This part closes the aft end of an underwater vehicle's open frame and carries two thrusters and the tether. One is needed a year. Sizes are y from the centreline and z from the floor, in mm.
- Side plates: inner faces at y ±196, 265 high.
- Corner brackets: M5 bolts at y ±176, z 70 and 180.
- Upright thruster, inboard: M4 at (0, 177) and (0, 197), M5 at (0, 45).
- Cross thruster, outboard: M4 at (-58, 223) and (-38, 223), M5 at (94, 223).
- Each thruster pushes 22 N along its own axis.
- M6 eye bolt at (-130, 14), pulled straight aft with 200 N.
- Tether socket with an M10 shank at (-32, 48). It is moulded onto its cable with the nut already on the lead, so it can't be threaded through a closed hole.
- A cable is tied along the top edge near y ±130.
- Pool and lake water; it should hold back as little water as possible.

Every interface is a hole in one plane, so this is a flat plate: 4 mm 6061-T6, laser cut and anodised, 392 x 265 mm.

Four windows, 103 x 80 mm with 12 mm corners, open about 31% of it to the water. They leave a middle column for the upright thruster, two outer columns for the brackets and a 59 mm band on top for the cross thruster and the cable ties.

The socket gets a 10.2 mm slot that opens into the lower port window. Cable and nut pass through the window and the shank slides sideways into its seat.

The eye sits in the 28 mm band under that window. As a beam clamped at both window edges, with the 200 N pull 25 mm from one of them, the band sees 2,870 N·mm on 74.7 mm³, or 38 MPa. That is well under the alloy's yield of about 240 MPa.

The model, in build123d:

```python
"""Stern plate, drawn flat: x is the brief's y, y is the brief's z, and the thickness runs aft along z."""

from functools import cache
from build123d import *

SIDES = (-1, 1)  # port and starboard, or below and above
CLEAR = {2: 2.2, 3: 3.2, 4: 4.5, 5: 5.5, 6: 6.6, 8: 9}
FRAME_W = 400
PLATE = 4
Y_OUT = FRAME_W / 2
Y_IN = Y_OUT - PLATE
BAY_H = 265
PLATE_R = 4
END_WINDOW_Y, END_WINDOW_Z, END_WINDOW_H, END_WINDOW_R = (52, 155), (68, 166), 80, 12
CORNER_WALL = 4
CORNER_Z = 125
CORNER_GAUGE = 28
CORNER_END_BOLT = 55
SOCKET_Y, SOCKET_Z, SOCKET_HOLE = -32, 48, 10.2  # the socket slides into a slot, with its nut on its lead
EYE_Y = -130
EYE_Z = 14
FOOT_SCREW = 10
TAIL_SCREW = -142
SWAY_Y = -48
SWAY_Z = 223
HEAVE_Z = 187


def holes(d, points):
    """Round holes in the open sketch."""
    with Locations(*points):
        Circle(d / 2, mode=Mode.SUBTRACT)


def cut_out(x, y, radius):
    """A rounded opening in the open sketch, between two x and two y."""
    with Locations((sum(x) / 2, sum(y) / 2)):
        RectangleRounded(abs(x[1] - x[0]), abs(y[1] - y[0]), radius, mode=Mode.SUBTRACT)


CORNER_Y = Y_OUT + CORNER_WALL - CORNER_GAUGE
CORNER_END_HOLES = [(a * CORNER_Y, CORNER_Z + b * CORNER_END_BOLT) for a in SIDES for b in SIDES]


def end_plate(own_holes, socket_slot=False):
    with BuildPart() as part:
        with BuildSketch():
            with Locations((0, BAY_H / 2)):
                RectangleRounded(2 * Y_IN, BAY_H, PLATE_R / 2)
            for s in SIDES:
                for z in END_WINDOW_Z:
                    cut_out([s * y for y in END_WINDOW_Y], (z - END_WINDOW_H / 2, z + END_WINDOW_H / 2), END_WINDOW_R)
            holes(CLEAR[4], [p for s in SIDES for p in ((0, HEAVE_Z + s * FOOT_SCREW), (SWAY_Y + s * FOOT_SCREW, SWAY_Z))])
            holes(CLEAR[5], CORNER_END_HOLES + [(0, HEAVE_Z + TAIL_SCREW), (SWAY_Y - TAIL_SCREW, SWAY_Z)])
            for d, points in own_holes:
                holes(d, points)
            if socket_slot:
                cut_out((-END_WINDOW_Y[0] - SOCKET_HOLE, SOCKET_Y + SOCKET_HOLE / 2), (SOCKET_Z - SOCKET_HOLE / 2, SOCKET_Z + SOCKET_HOLE / 2), SOCKET_HOLE / 2 - 0.1)
        extrude(amount=PLATE)
    return part.part


@cache
def make_stern_plate():
    return end_plate([(CLEAR[6], [(EYE_Y, EYE_Z)])], socket_slot=True)


result = make_stern_plate()
```
